The main shaft of a circuit breaker is a splined bar that turns in four needle bearings. At one bearing we need a part on the shaft for the needles to run on, which also locates the shaft. Lengths are from the part's left end.

- Shaft: six splines, 30 mm over their tips.
- Neighbours: two flat cranks on the shaft, 37.5 mm apart. The part fills the space between them and keeps them there.
- Bearing: drawn cup without inner ring, for a 35 mm raceway to h5. It lies from 5 to 17 mm.
- Thrust: a shim ring, 35 x 45 x 1 mm, lies against the bearing's housing. Its left face, at 3.5 mm, must stop the shaft from moving right.
- Radial load: at most 3.3 kN x 81/132 from the closing drive + 2.9 kN / 2 from the middle pole = about 3.5 kN. The drive pushes the shaft down and the pole pushes it up, so the real load is lower.
- Motion: 37° to and fro, 20,000 times.
- One per breaker, 800 a year.

Needles can't run on splines, because the grooves would break their track. A plain sleeve over the splines gives them a closed, round one.

The needles bear directly on the sleeve, so it is turned from 16MnCr5 tube, case hardened and ground to 35 mm h5. A soft track would be dented by 3.5 kN on thin needle lines. The bore is 30.1 mm and slides over the spline tips.

One piece does three jobs. Its full length of 37.5 mm spaces the two cranks, its ground part is the raceway, and a 46 mm collar at the left end, 3.5 mm wide, stops the shaft against the shim. The collar backs the whole 45 mm ring.

Where the track meets the collar there is a round undercut, 1 mm wide. The grinding wheel runs out in it, so no fillet is left to hold the shim off the collar. The wall under the undercut is still about 2 mm.

The model, in FreeCAD:

```python
"""Journal C."""

import FreeCAD as App
import Part
from FreeCAD import Vector

RACE = 0.005
LEAD = 0.5  # chamfer on the ends of shafts and the mouths of bores
RELIEF_W = 1  # undercut between a ground seat and its shoulder
PARTITIONS = (-179, -47, 47, 179)
BOSS_HALF, END_FLOAT = 6.8, 0.2  # the bearing bosses locate their shafts, over shims that are picked to suit the bay
SPLINE_D = 30
SLEEVE_D = 35
ROD_T = 3
LOCK_CRANK_X, FLAG_CRANK_X = 33.5, 74

start, end = LOCK_CRANK_X + ROD_T, FLAG_CRANK_X
shoulder = PARTITIONS[2] - BOSS_HALF - END_FLOAT - start
length = end - start

bore_r = (SPLINE_D + 0.1) / 2
collar_r = 46 / 2
seat_r = (SLEEVE_D - RACE) / 2

# Half section in (level, radius), revolved about X
points = [
    Vector(0, bore_r + LEAD, 0),
    Vector(LEAD, bore_r, 0),
    Vector(length - LEAD, bore_r, 0),
    Vector(length, bore_r + LEAD, 0),
    Vector(length, seat_r - LEAD, 0),
    Vector(length - LEAD, seat_r, 0),
    Vector(shoulder, seat_r, 0),
    Vector(shoulder, collar_r, 0),
    Vector(LEAD, collar_r, 0),
    Vector(0, collar_r - LEAD, 0),
]
section = Part.Face(Part.makePolygon(points + points[:1]))
sleeve = section.revolve(Vector(0, 0, 0), Vector(1, 0, 0), 360)

# A round undercut beside the shoulder, for the grinding wheel to run out
relief = Part.makeTorus(SLEEVE_D / 2, RELIEF_W / 2, Vector(shoulder + RELIEF_W / 2, 0, 0), Vector(1, 0, 0))
sleeve = sleeve.cut(relief)

result = sleeve
Part.show(result)
```
